- One of two splayed front legs of a small folding easel; 50,000 a year.
- Measure from the middle of the pivot bolt's axis: left (seen from behind), down and forward.
- The rear leg's flat side is 5 mm left, upright, 9 mm front to back, and ends 13 mm above the axis. It turns against this leg and is clamped by friction.
- An M4 bolt runs square to that side. Its 8 mm head bears on this leg's outside, at most 12 mm left.
- The ledge's back face is 4.5 mm forward. Its pilot hole is 51.3 mm left and 166.6 mm down. A 2.5 x 20 mm wood screw with a 5 mm, 90 degree head enters from behind, must reach at least 10 mm into the ledge and may not stand proud.
- The leg leans 15.5 degrees and meets the table 212 mm down.
- Loads: 4 N from the ledge; up to 220 N of bolt pull.
- Dry rooms; matt dark brown; light and cheap.

The leg leans while the rear leg's side stands upright, so a plain stick would touch it only along an edge. A mitre at 15.5 degrees to the grain, routed into the inside of the top, gives a flat friction face 30 mm long. It stops at a 2 mm blunt tip, because a feather edge would break off.

The stick is stained pine, 230 x 10 x 9 mm, light and cheap to plane. The 4.3 mm bore is drilled square to the mitre, so the drill does not wander and the M4 bolt turns freely. It leaves 2.35 mm of wood on each side. The bore is only about 5 mm long. The outside slopes 15.5 degrees to the bolt's head, which first touches with its lower edge, 11.4 mm from the middle, and presses its own seat about 1 mm deep into the pine at the first tightening.

The screw hole is 46 mm from the foot: 2.8 mm clear, with a 5.2 mm countersink in the back face. The head sits 0.1 mm below the surface and 11.1 mm of screw reaches the ledge. The foot is cut square and stands on its inner corner.

The part in OpenSCAD (millimetres):

```openscad
// Left leg, lying back face up: middle of the foot at the origin, x toward the tip, y to the left. The brief measures from the pivot instead.

$fn = 96;

LEG_W = 10;
LEG_T = 9;
EDGE_R = 0.5;
FRONT_L = 230;
SPLAY = 15.5; // of each leg from the centre line, and so the angle of its mitre
TIP_W = 2; // blunt end left beside the mitre
PIVOT_FROM_TIP = 11.5; // along the mitre
PIVOT_D = 4.3; // close clearance for M4
SCREW_FROM_FOOT = 46;
CLEAR_D = 2.8; // clearance for the wood screw
SINK_D = 5.2; // 90 degree countersink
LEFT = -1;
EPS = 0.01;

// A front leg's mitre, in the leg's own coordinates: origin on the pivot, x toward the tip, z out of the wood.
module on_mitre(side) {
    pivot = [
        FRONT_L - PIVOT_FROM_TIP * cos(SPLAY),
        side * (TIP_W - LEG_W / 2 + PIVOT_FROM_TIP * sin(SPLAY)),
        0
    ];
    translate(pivot)
        rotate([-side * 90, 0, -side * SPLAY])
            children();
}

// Planed stock with eased edges, along x from the origin.
module stick(length, width, height) {
    rotate([90, 0, 90])
        linear_extrude(length)
            offset(r = EDGE_R)
                offset(delta = -EDGE_R)
                    square([width, height], center = true);
}

module offcut() {
    translate([-3 * LEG_W, -LEG_T, 0])
        cube([6 * LEG_W, 2 * LEG_T, LEG_W]);
}

module pivot_hole() {
    cylinder(h = 2 * LEG_W, d = PIVOT_D, center = true);
}

module screw_hole() {
    cylinder(h = LEG_T + 2 * EPS, d = CLEAR_D, center = true);
    translate([0, 0, LEG_T / 2 - SINK_D / 2])
        cylinder(h = SINK_D / 2 + EPS, r1 = 0, r2 = SINK_D / 2 + EPS);
}

side = LEFT;

difference() {
    stick(FRONT_L, LEG_W, LEG_T);
    on_mitre(side) {
        offcut();
        pivot_hole();
    }
    translate([SCREW_FROM_FOOT, 0, 0])
        screw_hole();
}
```
